This part passes the torque of a small gearmotor to a worm shaft in line with it. The motor is offered up along its axis, so the joint to the worm must slide together.

Distances run from the motor's mounting face.
- Motor shaft: 6 mm diameter, ending at 16 mm. A flat leaves 5.5 mm across, from 4 mm to the end.
- Worm shaft: 10 mm diameter, ending at 23.5 mm in a tang 3.9 mm thick and 5 mm long.
- A ball bearing begins at 29 mm.
- The surrounding bore is 16.1 mm up to 6 mm from the face, then 18 mm. From 6 to 9 mm the heads of the four motor screws stand into it, up to 8.25 mm from the axis.
- Torque: 0.6 N m in both directions at 60 rpm.
- The two shafts may be slightly out of line.
- Yearly need: 400.

A slot over the worm's tang slides together blind and tolerates a little misalignment, which a rigid sleeve would not. The dog is turned from C45 steel, then slotted and cross tapped.

- It is 14 mm across, which leaves 2 mm in the 18 mm bore, 1.25 mm at the motor screws' heads and 1 mm in the narrow part.
- It is 23 mm long and stands from 5 to 28 mm, 1 mm short of the bearing.
- The slot is 4 mm wide and 5 mm deep. The tang has 0.1 mm of play and 4.5 mm of engagement, with 0.5 mm free at its tip.
- The 6 mm bore is 12 mm deep and takes 11 mm of the motor shaft.
- An M4 set screw, 5.5 mm from the motor end, bears on the flat. At 0.6 N m the force at the shaft's surface is 0.6 / 0.003 = 200 N.

The part in CadQuery (millimetres):

```python
"""Drive dog. z = 0 is its motor end, 5 mm from the motor's mounting face, and z points to the worm."""

import cadquery as cq

LEAD_IN = 0.5  # chamfer of both outer rims and of the bore's mouth
DOG_D = 14
DOG_LEN = 23
DOG_BORE = 12
DOG_SLOT = 4
DOG_SLOT_DEEP = 5
DOG_SCREW_AT = 5.5
MOTOR_SHAFT = 6

screw_hole = cq.Workplane("YZ", origin=(0, 0, DOG_SCREW_AT)).circle(4 / 2).extrude(DOG_D)  # M4

result = (
    cq.Workplane("XY")
    .circle(DOG_D / 2)
    .extrude(DOG_LEN)
    .faces("<Z")
    .workplane()
    .hole(MOTOR_SHAFT, DOG_BORE)
    .faces("<Z or >Z")
    .edges()
    .chamfer(LEAD_IN)
    .faces(">Z")
    .workplane()
    .rect(2 * DOG_D, DOG_SLOT)
    .cutBlind(-DOG_SLOT_DEEP)
    .cut(screw_hole)
)
```
